This hood keeps hands out of a spring-driven switch mechanism and carries its controls.

Datum: a point on the mechanism's wall; x right, z up.

- Two M6 pillars, 82.5 mm high, at (-140, 100) and (140, 480).
- Lever sockets, 30 mm, at (130, 35) and (130, 225); a padlock tube of 32 mm bore stands on the hood round each.
- Indicator disc, 48 mm, at (0, 75); push button, 24 mm, at (-108, -64).
- Clip-in instruments: cutout 92 x 45 at (-70, 260), 45 x 45 at (0, 350).
- Key lock, 0.5 kg, on 4.8 mm sheet screws at (68, 21) and (98, 49).
- A 12 mm bolt rises from below at x = 130, 15 mm off the wall.
- Cover the wall to its top, z = 599. Neighbours stand at x = ±187.5; below, a cover lifts to z = -91.
- 200 a year.

The mechanism needs a closed box that comes off for service. One folded tray of 1.5 mm galvanised steel gives the face and all four sides, and the laser cuts every opening in the same blank.

The tray is 84 mm deep, so its face rests on the 82.5 mm pillars. Two bolts hold it. It is 369 mm wide, which leaves 3 mm to each neighbour, and it starts at z = -88, 3 mm above the lifted cover.

Openings are only as large as each control needs:

- 32 mm for the sockets, in line with the padlock tubes;
- 52 mm for the indicator and 26 mm for the button, so that neither rubs;
- the two instrument cutouts as given, whose edges the clips grip;
- 3.8 mm pilot holes for the lock's screws.

The lower flange has a slot 16 mm wide, open toward the wall and 23 mm deep. The hood can thus be drawn forward past the rising bolt.

The model, in build123d:

```python
"""Feeder drive hood."""

import math
from build123d import *

def about(size, middle=0):
    return middle - size / 2, middle + size / 2


def grid(first, second):
    return [(a, b) for a in first for b in second]


def polar(radius, angle, centre=(0, 0)):
    return centre[0] + radius * math.cos(math.radians(angle)), centre[1] + radius * math.sin(math.radians(angle))


SKIN_T = 1.5
BEND_RADIUS = 3
PILOT = 3.8
MV_WIDE = 375
MV_HIGH = 1950
MV_LOWER = 1400
MV_DECK_T = 4
SHELL_FLANGE = 22
SWITCH_Z = MV_LOWER + MV_DECK_T + SHELL_FLANGE
DRIVE_Z = SWITCH_Z - 75
HOOD_DEPTH = 84
HOOD_PILLARS = [(-140, 100), (140, 480)]
COVER_LIFT = 20
COVER_HIGH = 1240
INDICATOR_AT = (-70, 260)
GAUGE_AT = (0, 350)
SOCKET_D = 30
SHAFTS_X, SHAFTS_APART, RACK_MIDDLE = 130, 190, 130
EARTH_SHAFT, SWITCH_SHAFT = SHAFTS = grid([SHAFTS_X], about(SHAFTS_APART, RACK_MIDDLE))
EARTH_LOCK_SCREWS = [(-62, -14), (-32, 14)]
INTERLOCK_D = 12
TRIP_AT = (-140, -65)
BUTTON_D = 24
TRIP_NOSE = 8
BUTTON_ARM = (36, 12)
BUTTON_ARM_ANGLE = 22
BUTTON_AT = polar((BUTTON_ARM[1] + TRIP_NOSE + 1) / 2, BUTTON_ARM_ANGLE - 90, polar(30, BUTTON_ARM_ANGLE, TRIP_AT))
CUT = Mode.SUBTRACT


def push(sketch, axis, span, mode=Mode.ADD, at=Location()):
    """Extrudes a sketch over a span."""
    plane = {"X": Plane.YZ.offset(min(span)), "Y": Plane.XZ.offset(-max(span)), "Z": Plane.XY.offset(min(span))}[axis]
    plane = Plane(at * plane.location)
    extrude(plane * sketch, amount=abs(span[1] - span[0]), dir=plane.z_dir, mode=mode)


def rod(d, axis, span, spots=((0, 0),), mode=Mode.ADD):
    with BuildSketch() as sketch:
        with Locations(*spots):
            Circle(d / 2)
    push(sketch.sketch, axis, span, mode)


def drill(d, axis, span, spots=((0, 0),)):
    rod(d, axis, span, spots, CUT)


def pad(size, axis, span, spots=((0, 0),), radius=0, turn=0, mode=Mode.ADD):
    with BuildSketch() as sketch:
        with Locations(*spots):
            if radius * 2 == min(size):
                SlotOverall(max(size), min(size), rotation=turn + 90 * (size[1] > size[0]))
            elif radius:
                RectangleRounded(*size, radius, rotation=turn)
            else:
                Rectangle(*size, rotation=turn)
    push(sketch.sketch, axis, span, mode)


def window(size, axis, span, spots=((0, 0),), radius=0, turn=0):
    pad(size, axis, span, spots, radius, turn, CUT)


def bent(points, t, axis, span, radius=None, at=Location()):
    """A bent strip. One face follows the points; the metal lies to their left, or to their right if t is negative. Inside radius: one thickness."""
    points, radius = [Vector(p) for p in points], radius or abs(t)
    ways = [(b - a).normalized() for a, b in zip(points, points[1:])]
    lefts = [Vector(-way.Y, way.X) for way in ways]
    edges = [Edge.make_line(points[k], points[k] + lefts[k] * t) for k in (0, -1)]
    for off in (0, t):
        last = points[0] + lefts[0] * off
        for corner, a, b in zip(points[1:], lefts, lefts[1:]):
            reach = max(t, 0) + radius if a.cross(b).Z > 0 else min(t, 0) - radius
            centre = corner + (a + b) * (reach / (1 + a.dot(b)))
            arc = [centre + left * (off - reach) for left in (a, (a + b).normalized(), b)]
            edges += [Edge.make_line(last, arc[0]), Edge.make_three_point_arc(*arc)]
            last = arc[2]
        edges.append(Edge.make_line(last, points[-1] + lefts[-1] * off))
    push(Face(Wire(edges)), axis, span, at=at)


def tray(x, y, z, t, web, without="", radius=BEND_RADIUS):
    """A folded tray within outside spans: its web on one side ("-Y"), a flange on each side round it but those left out ("+Z -Z")."""
    box, deep, radius = dict(zip("XYZ", map(sorted, (x, y, z)))), web[1], max(radius, t)
    face, tip = box[deep] if web[0] == "-" else box[deep][::-1]
    first, second = [axis for axis in "XYZ" if axis != deep]
    for across, along in ((first, second), (second, first)):
        low, high = box[across]
        points = [(low, tip)] * ("-" + across not in without) + [(low, face), (high, face)] + [(high, tip)] * ("+" + across not in without)
        span = box[along][0] + (radius + t) * ("-" + along not in without), box[along][1] - (radius + t) * ("+" + along not in without)
        side = t if tip > face else -t
        if across > deep:
            points, side = [p[::-1] for p in points], -side
        bent(points, side, along, span, radius)


trip = True

with BuildPart() as p:
    face, low = (-HOOD_DEPTH, SKIN_T - HOOD_DEPTH), COVER_HIGH + COVER_LIFT + 3 - DRIVE_Z
    tray(about(MV_WIDE - 6), (-HOOD_DEPTH, 0), (low, MV_HIGH - DRIVE_Z), SKIN_T, "-Y")
    drill(SOCKET_D + 2, "Y", face, SHAFTS)
    drill(52, "Y", face, [(0, SWITCH_Z - DRIVE_Z)])
    drill(6.6, "Y", face, HOOD_PILLARS)
    window((92, 45), "Y", face, [INDICATOR_AT])
    window((45, 45), "Y", face, [GAUGE_AT])  # cutout 45, for a gauge of 48
    window((INTERLOCK_D + 4, 46), "Z", (low, low + SKIN_T), [(SHAFTS_X, 0)])
    if trip:
        drill(BUTTON_D + 2, "Y", face, [BUTTON_AT])
        drill(PILOT, "Y", face, [(SHAFTS_X + x, EARTH_SHAFT[1] + z) for x, z in EARTH_LOCK_SCREWS])

result = p.part
```
